Syrup leaves a pump's spout level and has to be turned down into a cup; this part does that and closes the spout's open end. From the spout's axis at the joint face, the arm is 13 mm wide and reaches 4 mm up and 4 mm down; its sides lean in by 1° going up, and its top edges are rounded to 2.4 mm. Its bore is 6 mm there and narrows by 0.6° a side going inwards. In the bore's underside is a window 3.8 mm wide, from 1.8 to 4.2 mm inside the face. The outlet must be at least 3 mm beyond the face, pointing straight down, and must not turn or pull off. Expect 8 ml/s of food syrup, rinses at 50 °C and a 20 N downward load at the tip. The yearly number is 1,000,000.

I mould it in PP, with one slide forming the spigot, its bore and two side pockets that keep the walls round them at about 1.2 to 2 mm. The nose beyond the pockets stays about 4 mm thick on each side of the bore, so it sets the cooling time and may show sink marks. The spigot is 6.2 mm across and 9 mm long, 0.2 mm tight in the spout, which seals it. A barb underneath, 0.3 mm proud and shaped by the lower mould half, snaps into the window; it holds the nozzle in and keeps the outlet upright.

The body continues the arm's 13 × 8 mm outline for 14.5 mm and ends in a rounded nose. At the tip, 20 N × 14.5 mm bends the spigot's root, 6.2 mm outside and 4.0 mm inside, at about 15 MPa, half of PP's yield.

The level bore starts at 4.2 mm and meets a 3.5 mm outlet 10 mm beyond the face. At its narrowest, 3.4 mm, 8 ml/s runs at 0.9 m/s. The outlet stands 1.6 mm below the body as a short spout of its own.

The model, in FreeCAD:

```python
"""Nozzle. Closes the spout and turns the flow down. Its origin is on the spout's axis, at the seam."""

import math

import FreeCAD as App
import Part
from FreeCAD import Vector

DRAFT, LONG_DRAFT = 1, 0.6  # degrees; the second on long cores
WALL = 1.2
GRIP = 0.2  # interference on the diameter, where two mouldings seal on each other
EDGE_R = 2.4
ARM_TOP = 12
TIP_W = 13
TIP_LOW = 4
SPOUT_BORE = 6
NOZZLE_L, NOSE_R, OUTLET_X, OUTLET_D, OUTLET_L = 14.5, 5, 10, 5.5, 1.6
SPIGOT_L, NOZZLE_BORE, OUTLET_BORE = 9, 4.2, 3.5
CATCH, CATCH_X, CATCH_L, CATCH_W = 0.4, 2, 2, 3.4  # a barb under the spigot holds the nozzle in and upright

X, Y, Z = Vector(1, 0, 0), Vector(0, 1, 0), Vector(0, 0, 1)


def drafted_block(length, width, height, radius):
    """Block on XY with rounded corners, narrowing upwards by DRAFT."""
    x, y = length / 2 - radius, width / 2 - radius
    sections = []
    for z in (0, height):
        r = radius - z * math.tan(math.radians(DRAFT))
        sections.append(Part.Wire([
            Part.makeCircle(r, Vector(x, y, z), Z, 0, 90),
            Part.makeLine(Vector(x, y + r, z), Vector(-x, y + r, z)),
            Part.makeCircle(r, Vector(-x, y, z), Z, 90, 180),
            Part.makeLine(Vector(-x - r, y, z), Vector(-x - r, -y, z)),
            Part.makeCircle(r, Vector(-x, -y, z), Z, 180, 270),
            Part.makeLine(Vector(-x, -y - r, z), Vector(x, -y - r, z)),
            Part.makeCircle(r, Vector(x, -y, z), Z, 270, 360),
            Part.makeLine(Vector(x + r, -y, z), Vector(x + r, y, z)),
        ]))
    return Part.makeLoft(sections, True, True)


def drafted_pin(diameter, length, base, direction):
    """Round pin, narrowing from its base by LONG_DRAFT."""
    end_r = diameter / 2 - length * math.tan(math.radians(LONG_DRAFT))
    return Part.makeCone(diameter / 2, end_r, length, base, direction)


high = ARM_TOP - TIP_LOW
crest = SPOUT_BORE + 2 * CATCH
profile = Part.makePolygon([
    Vector(CATCH_X, 0, 0),
    Vector(CATCH_X, crest / 2, 0),
    Vector(CATCH_X + 0.4, crest / 2, 0),
    Vector(CATCH_X + CATCH_L, (SPOUT_BORE - 0.2) / 2, 0),
    Vector(CATCH_X + CATCH_L, 0, 0),
    Vector(CATCH_X, 0, 0),
])
barb = Part.Face(profile).revolve(Vector(0, 0, 0), X, 360)
barb = barb.common(Part.makeBox(SPIGOT_L, CATCH_W, crest, Vector(0, -CATCH_W / 2, -crest)))

nozzle = drafted_block(2 * NOZZLE_L, TIP_W - 0.1, high, NOSE_R)
nozzle.translate(Vector(0, 0, -high / 2))
top = max(nozzle.Faces, key=lambda f: f.CenterOfMass.z)
nozzle = nozzle.makeFillet(EDGE_R, top.Edges)
nozzle = nozzle.cut(Part.makeBox(2 * NOZZLE_L, 2 * TIP_W, 2 * high, Vector(0, -TIP_W, -high)))

# cored out on each side of the bore
core_l = NOZZLE_L - NOSE_R
core = drafted_block(high - 2 * WALL, TIP_W - 2 * WALL - 0.2, core_l, 1.3)
core = core.rotated(Vector(0, 0, 0), Y, -90)
near = (SPOUT_BORE + 0.4) / 2
far = near + core_l * math.tan(math.radians(DRAFT))
middle = Part.Face(Part.makePolygon([
    Vector(0, -near, -high / 2),
    Vector(0, near, -high / 2),
    Vector(-core_l, far, -high / 2),
    Vector(-core_l, -far, -high / 2),
    Vector(0, -near, -high / 2),
])).extrude(Vector(0, 0, high))
nozzle = nozzle.cut(core.cut(middle))

spigot = drafted_pin(SPOUT_BORE + GRIP, SPIGOT_L, Vector(0, 0, 0), X)
outlet = Part.makeCylinder(OUTLET_D / 2, OUTLET_L, Vector(-OUTLET_X, 0, -high / 2 - OUTLET_L))
mouth = min(outlet.Faces, key=lambda f: f.CenterOfMass.z)
outlet = outlet.makeFillet(0.7, mouth.Edges)
nozzle_bore = drafted_pin(NOZZLE_BORE, SPIGOT_L + NOZZLE_L - 2, Vector(SPIGOT_L, 0, 0), -X)
outlet_bore = drafted_pin(
    OUTLET_BORE, high / 2 + OUTLET_L, Vector(-OUTLET_X, 0, -high / 2 - OUTLET_L), Z
)

result = nozzle.fuse(spigot).fuse(barb).fuse(outlet).cut(nozzle_bore).cut(outlet_bore).removeSplitter()
Part.show(result)
```
